A fan at the back of an enclosed motor needs a guard that also steers its air. Distances run back from the rear end of the motor's shell; radii are from the shaft axis.

- Fan: turns at 1,140 rpm and sweeps a radius of 74 mm, from 35 to 70 mm back.
- Air: about 7 litres a second (an estimate) enters from behind and must leave forward along the shell.
- Rear shield: rim radius 82.5 mm. Three pads on it, 13 mm wide, are turned to radius 85.9 mm and end 20 mm back. One is at the top, the others 123.5° to each side. Each has a radial M4 tapped hole 10.5 mm back. Sixteen ribs 4.5 mm wide reach radius 85.4 mm between them.
- Safety: a 12 mm finger must not reach the fan from any side.
- Room: 120 mm back and 115 mm from the axis.

It works in dust and splashes. We need 20,000 a year.

The guard is a cup of 0.91 mm DC01 steel, drawn, trimmed, pierced and painted. A 292 mm blank for a 174 mm cup is a draw ratio of 1.68, which one draw can take.

The inside radius of 86.09 mm leaves 0.19 mm over the pads for paint and for the scatter of a drawn cup. It also sets the air outlet: π × (86.09² − 82.5²) = 1,900 mm², or about 1,550 mm² once ribs and pads are taken off. At the flared rim the gap is 4.6 mm, too narrow for a finger.

The grille has 121 square holes of 6 mm with 3 mm webs. Together they open about 4,250 mm², well over twice the outlet, so the grille doesn't throttle the fan. They are pierced from outside, which leaves the burrs inside, away from hands. The rim's outer edge is chamfered.

The cup is 77 mm deep and its end clears the blades by 10 mm. Three slots, 4.5 mm wide and 11 mm long round the rim, take the screws.

The part in build123d (millimetres):

```python
"""Fan cover. Z = 0 lies at its rim, 4 mm behind the shell's end; Z points back and Y up.

COWL_Z and COWL_SCREW_Z run from the motor's mounting face, 186 mm ahead of the shell's end.
"""

from math import sqrt
from build123d import *

EDGE_BREAK = 0.4
PAD_ANGLE = 123.5
COWL_R, COWL_T, COWL_Z, COWL_L, COWL_CORNER, COWL_FLARE = 87, 0.91, 190, 77, 19, 1
COWL_SCREW_Z, COWL_SCREW_ANGLES, SCREW_HOLE, COWL_SLOT = 196.5, (90, 90 + PAD_ANGLE, 90 - PAD_ANGLE), 4.5, 11
COWL_LIP_R = COWL_R + COWL_FLARE - EDGE_BREAK
COWL_CHAMFER = [(COWL_LIP_R - 1, -1), (COWL_LIP_R + 1, 1)]  # it breaks the flared rim's outer edge
GRILLE_HOLE, GRILLE_PITCH, GRILLE_R = 6, 9, 55
GRILLE = [(i * GRILLE_PITCH, j * GRILLE_PITCH) for i in range(-6, 7) for j in range(-6, 7) if sqrt(i * i + j * j) * GRILLE_PITCH < GRILLE_R]


def outline(*corners):
    """A face through corners (x, y); a third number rounds that corner."""
    face = Face(Wire.make_polygon([c[:2] for c in corners]))
    for x, y, radius in (c for c in corners if len(c) == 3):
        face = face.fillet_2d(radius, [face.vertices().sort_by_distance((x, y, 0))[0]])
    return face if face.normal_at().Z > 0 else -face


def plate(length, width, corner):
    return [(x * length / 2, y * width / 2, corner) for x, y in ((-1, -1), (1, -1), (1, 1), (-1, 1))]


def turned(*corners, mode=Mode.ADD):
    """Revolves corners (radius, z) about Z."""
    return revolve(Plane.XZ * outline(*corners), Axis.Z, mode=mode)


def radial(angle, radius, z):
    """A place on a cylinder: its Z points outward, its X along the motor."""
    return Rot(0, 0, angle) * Plane((radius, 0, z), x_dir=(0, 0, 1), z_dir=(1, 0, 0)).location


GRILLE_OPENING = plate(GRILLE_HOLE, GRILLE_HOLE, 1)


def cowl_form(inset):
    """The room within the fan cover's outer face, or within the face that lies so far inside it."""
    r = COWL_R - inset
    with BuildPart() as form:
        turned((0, 0), (r + COWL_FLARE, 0), (r, 2.5, 4 + inset), (r, COWL_L - inset, COWL_CORNER - inset), (0, COWL_L - inset))
    return form.part


with BuildPart() as cover:
    add(cowl_form(0))
    add(cowl_form(COWL_T), mode=Mode.SUBTRACT)
    turned(*COWL_CHAMFER, (COWL_LIP_R + 1, -1), mode=Mode.SUBTRACT)
    opening = extrude(outline(*GRILLE_OPENING), 4, mode=Mode.PRIVATE)
    with Locations(*[(x, y, COWL_L - 2) for x, y in GRILLE]):
        add(opening, mode=Mode.SUBTRACT)
    with BuildSketch(*[Plane(radial(a, COWL_R, COWL_SCREW_Z - COWL_Z)) for a in COWL_SCREW_ANGLES]):
        SlotOverall(COWL_SLOT, SCREW_HOLE, 90)
    extrude(amount=3, both=True, mode=Mode.SUBTRACT)

result = cover.part
```
